- A pool robot's handle turns on two of these. Each slides fore and aft to skew the handle, and ends its swing at 73° either side of upright.
- Datum: centre of the pivot; x the slide, y outward along the pin, z up, in mm.
- Pin: 8 diameter, headed at y -12.8.
- Wall: y 3 to 7, with ledges to y 10. Its slot is 14.5 high and 107.4 long with round ends, for a slide of 44 either way, and the piece's outer end must pass through it from inside.
- Inside, two rails start at y -3.15; their draft leaves them 14.5 apart there and 14.35 at y -12. The piece slides between rails and wall, must not roll about y, and turns ±15.6° about z.
- A comb with notches 6.3 wide, at z 10.8 to 13.3, latches it.
- Handle arm: starts at y 23, and comes up to 6 closer at full skew. It has room for a stop between radii 7 and 14, to y 31.
- Loads: 100 N in lifting; 9 N m on the stop when the handle falls.
- Wet, chlorinated. 40,000 a year.

The falling handle settles the design: 9 N m at a mean radius of 10.5 mm is about 850 N on a small stop. PBT-GF30 is strong and takes up little water, and it moulds to shape.

- A sleeve 14 mm across leaves at least 2.6 mm of wall round the bore. The bore flares at the outer end, so the pin doesn't bear on its edge.
- Two upright trunnions of 6 mm slide between rails and wall, turn for the skew, and give the comb its hold. A flat shoe, 14.04 mm high, runs between the rails and stops rolling; its play of 0.3 mm at the inner end allows about 1°.
- The stop is a 90° piece of a ring, clipped to 14 mm so that it passes the slot. A collar round the pin carries it.
- The sleeve ends at y 16.3. That leaves 6.7 mm to the arm, of which full skew uses 6.
- The gate is at the stop's root, so the weld line lies across the bore from it. I estimate a peak of 111 MPa, to be proved by drop tests.

CAD program (CadQuery, mm):

```python
"""Adjuster. The handle's bearing. It slides and turns on its trunnions, its flat shoe keeps it from rolling, and its dog stops the swing.

Here outward along the pin is -y, against the brief's +y; heights on SIDE count outward.
"""

import math
import cadquery as cq

DRAFT = 0.6  # degrees, on every moulded wall
PIN_D = 8
SLEEVE_D = 14
TRUNNION_D = 6
DOG_R, DOG_HALF = (7.3, 13.8), 45  # the stop of the swing: radii and half its angle

TOP = "XY"
SIDE = "XZ"


def rounded(w, h, r):
    return cq.Sketch().rect(w, h).vertices().fillet(r)


def dog(h0, h1):
    """The adjuster's dog, pointing at -x: a piece of a ring, as high as the slot lets through."""
    base = cq.Workplane(SIDE).workplane(offset=h0)
    z = SLEEVE_D / 2
    x = z / math.tan(math.radians(DOG_HALF))
    wedge = base.polyline([(0, 0), (-x, z), (-20, z), (-20, -z), (-x, -z)]).close().extrude(h1 - h0, taper=DRAFT)
    bore = base.circle(DOG_R[0]).extrude(h1 - h0, taper=-DRAFT)
    return base.circle(DOG_R[1]).extrude(h1 - h0, taper=DRAFT).cut(bore).intersect(wedge)


inner, outer = -12, 16.3  # the gap to the arm takes up what the full diagonal needs
half_height = SLEEVE_D / 2 + 0.02

# One trunnion, cored from its end
trunnion = (
    cq.Workplane(TOP)
    .circle(TRUNNION_D / 2)
    .extrude(13.2, taper=DRAFT)
    .cut(cq.Workplane(TOP).workplane(offset=14).circle(1.1).extrude(7.5 - 14, taper=DRAFT))
)

# The flat shoe
shoe = (
    cq.Workplane(TOP, origin=(0, (1 - inner) / 2, 0))
    .placeSketch(rounded(16.4, -inner - 1, 1))
    .extrude(half_height, taper=DRAFT)
)

# The collar carries the dog round the pin. Its back slopes to clear the frame at the full skew, and its round heel passes the slot's end
heel = 1.4
flange = (
    cq.Workplane(TOP)
    .polyline([(-DOG_R[1] - 0.2, -outer), (0, -outer), (0, -11.4), (-DOG_R[1] - 0.2, -11.4)])
    .close()
    .extrude(half_height, taper=DRAFT)
)
# the slope leaves the flange at (-7.5, -11.4) and runs on inside it
back = (
    cq.Workplane(TOP)
    .polyline([(-11.25, -outer), (heel, -outer), (heel, -8.2), (0, -7.8), (-11.25, -13.2)])
    .close()
    .extrude(half_height, taper=DRAFT)
)
collar = flange.union(back)

sleeve = cq.Workplane(SIDE).workplane(offset=inner + 1).circle(SLEEVE_D / 2).extrude(outer - inner - 2)
round_heel = (
    cq.Workplane(SIDE)
    .workplane(offset=10.2)
    .center(heel, 0)
    .circle(SLEEVE_D / 2)
    .extrude(outer - 0.1 - 10.2)
)

adjuster = sleeve
for part in (trunnion, shoe, collar):
    adjuster = adjuster.union(part).union(part.mirror("XY"))
adjuster = adjuster.union(round_heel).union(dog(outer - 1, 31))

# The dog is cored from its end
core = (
    cq.Workplane(SIDE)
    .workplane(offset=31)
    .center(-sum(DOG_R) / 2, 0)
    .placeSketch(rounded(2.5, 5, 1))
    .extrude(outer - 2 - 31, taper=DRAFT)
)
adjuster = adjuster.cut(core)

# The bore for the pin, drafted from both ends
for h in (inner, outer):
    adjuster = adjuster.cut(
        cq.Workplane(SIDE).workplane(offset=h).circle((PIN_D + 0.5) / 2).extrude(2 - h, taper=DRAFT)
    )
flare = cq.Solid.makeCone(
    (PIN_D + 0.8) / 2, (PIN_D + 0.3) / 2, 5, pnt=cq.Vector(0, -outer, 0), dir=cq.Vector(0, 1, 0)
)
adjuster = adjuster.cut(cq.Workplane(obj=flare))  # the bore flares, so that the pin does not bear on its edge

result = adjuster
```
